A thin sheet belly hangs from a drone's frame plate by a 1.2 mm flange along each side, and this strip lies under that flange to spread the pull of its screws. The flange is 920 mm long; from the end of its bend there are 15.5 mm to the nearest leg socket, and nine M4 screws come down through plate and flange, 7.5 mm from the bend's end and at 25, 65, 190, 340, 540, 670, 780, 855 and 895 mm from the front. Each side carries up to 370 N, the underside can't be reached with a spanner once the body is closed, and 300 are needed a year.

The sheet would peel away round each screw if only the screw held it. A strip that presses the flange right up to its bend shortens the lever from 9 mm to about 2.

So the strip is 15 mm wide, which fills the flat and stays 0.5 mm clear of the leg sockets, and as long as the flange.

The widest gap between screws is 200 mm. Taken alone as a beam, with 0.4 N on each millimetre, the strip sees 0.4 × 200² / 12 = 1,330 N mm at a screw. At 3 mm thick, less the hole, that is 93 MPa. At 1.5 mm it would be 370, beyond the 240 of 6061-T6.

Clinch nuts are pressed into nine 5.4 mm holes from below, so the screws need no spanner underneath. The piece is flat with plain holes: laser-cut and ready.

CAD program (FreeCAD, mm):

```python
"""Backing strip. Its front end lies at y = -440 and y runs to the rear; its underside is z = 0."""

import FreeCAD as App
import Part
from FreeCAD import Vector

CLINCH = {3: 4.2, 4: 5.4}
BELLY_FLANGE = (-440, 480)
BACKING = (15, 3)
BELLY_SCREW_Y = (-415, -375, -250, -100, 100, 230, 340, 415, 455)


def bore(part, places, d, depth):
    """Holes that run down from these places, in the part that is being built."""
    holes = [Part.makeCylinder(d / 2, depth, Vector(*p), Vector(0, 0, -1)) for p in places]
    return part.cut(holes)


strip = Part.makeBox(BACKING[0], BELLY_FLANGE[1] - BELLY_FLANGE[0], BACKING[1],
                     Vector(-BACKING[0] / 2, BELLY_FLANGE[0], 0))
upright = [e for e in strip.Edges if abs(e.BoundBox.ZLength - BACKING[1]) < 0.01]
strip = strip.makeFillet(3, upright)
strip = bore(strip, [(0, y, BACKING[1]) for y in BELLY_SCREW_Y], CLINCH[4], BACKING[1])

result = strip
Part.show(result)
```
